The processor in a sealed, fanless tester gives off 1.3 W, which has to reach the housing's side walls without heating the battery above. Take x from the centreline, y up the tester and heights from the processor's top. The chip is 27 mm square, centred at (20, 62), and carries a soft thermal pad 1 mm thick. The battery bay's plastic floor starts at 2.7, and three ribs at x = -35, 0 and 35 come down from it to 1.8. The side walls' inner faces are 62.4 from the centreline at a height of 16.7 and slightly further out lower down. Two posts 3.5 across pass at (±23, 44). The yearly need is 5,000.

Heat has to travel sideways in a gap of 2.7 mm, so I use a plain sheet: aluminium 5052, 1 mm thick, pierced, blanked and folded from strip.

Its underside lies 0.8 mm over the chip and squeezes the 1 mm pad by a fifth. Glued to the ribs, it leaves 0.9 mm of air below the battery's floor.

The plate is 104 x 58 mm. A wing folds up at each end along a 28 mm fold, with a 1 mm inside radius, and runs 75 mm along the side wall, from y = 5 to 80. A notch on either side of the fold, up to 7.2 mm above the chip, frees the bend and clears the side grips' pegs, which come through the wall at y = 31 and 67. That leaves each wing a face of about 1,050 mm2 against the wall. Even if all 1.3 W went to the nearer wall through the fold's width, the drop over 42 mm would be 1.3 x 0.042 / (138 x 28e-6) = 14 K.

The battery sets the wings' length and their fitting. The 0.9 mm of air over the plate passes 0.026 x 0.0060 / 0.0009 = 0.17 W/K to the battery's floor. Wings only as long as the fold, with air in their gaps of about 0.2 mm, would pass 2 x 0.026 x 0.00039 / 0.0002 = 0.10 W/K to the walls, and the 2.2 mm of plastic wall behind them 0.2 x 0.00078 / 0.0022 = 0.07 W/K: one after the other, 0.04 W/K. The heat would find its way to the battery far more easily than through the walls.

So when the sheet is fitted, the long wings' gaps of 0.1 to 0.4 mm are filled with heat-conducting epoxy, which passes about 1 x 0.0021 / 0.00025 = 8 W/K. The notches are kept free of it, so that the pegs can snap in. The wall behind the wings then passes 0.2 x 0.0021 / 0.0022 = 0.19 W/K.

That is only about as much as the battery's floor takes, and the side grips and the air outside hold the heat back further. The plate will still warm the battery's floor, so the battery's temperature must also be measured at full load before the sheet is tooled.

Two 3.8 mm holes let the posts through and locate the sheet.

CAD program (CadQuery, mm):

```python
"""Heat spreader. Spreads the processor's heat behind an air gap, and leads it by two wings to the side walls.

Z = 0 lies 18.3 mm below the processor's top.
"""

import cadquery as cq

FOAM_X = 23
BOARD_POSTS, BOARD_POST_D = [(x, y) for x in (-FOAM_X, FOAM_X) for y in (44, 84)], 3.5
SPREADER, SPREADER_Z, SPREADER_T, SPREADER_BEND = (-52, 52, 22, 80), 19.1, 1, 1
WING_X, WING_Y, WING_Z, FOLD_Y = 62.3, (5, 80), 35, (35, 63)
NOTCH_Y, NOTCH_Z = (28.5, 69.5), 25.5  # clear of the fold, and of the side grips' pegs at y = 31 and 67, z = 23


def channel(inset):
    """A block between the side walls, its lower edges rounded for the bend, set in at the sides and below."""
    return (
        cq.Workplane("XY", origin=(0, FOLD_Y[0], SPREADER_Z + inset))
        .box(2 * (WING_X - inset), FOLD_Y[1] - FOLD_Y[0], WING_Z - SPREADER_Z - inset, centered=(True, False, False))
        .edges("|Y and <Z")
        .fillet(SPREADER_BEND + SPREADER_T - inset)
    )


def long_block(half):
    """A block as long as the wings, reaching half to either side, and notched from below round fold and pegs."""
    (low, high), (start, end) = WING_Y, NOTCH_Y
    return (
        cq.Workplane("YZ", origin=(-half, 0, 0))
        .polyline([(low, SPREADER_Z), (start, SPREADER_Z), (start, NOTCH_Z), (end, NOTCH_Z),
                   (end, SPREADER_Z), (high, SPREADER_Z), (high, WING_Z), (low, WING_Z)])
        .close()
        .extrude(2 * half)
    )


x0, x1, y0, y1 = SPREADER
plate = (
    cq.Workplane("XY", origin=(x0, y0, SPREADER_Z))
    .box(x1 - x0, y1 - y0, SPREADER_T, centered=False)
    .edges("|Z")
    .fillet(2)
)
# Heat-conducting epoxy fills the wings' gaps to the side walls, but not the notches
wings = channel(0).cut(channel(SPREADER_T)).union(long_block(WING_X).cut(long_block(WING_X - SPREADER_T)))
post_holes = (
    cq.Workplane("XY", origin=(0, 0, SPREADER_Z))
    .pushPoints(BOARD_POSTS[::2])
    .circle((BOARD_POST_D + 0.3) / 2)
    .extrude(SPREADER_T)
)

result = plate.union(wings).cut(post_holes)
```
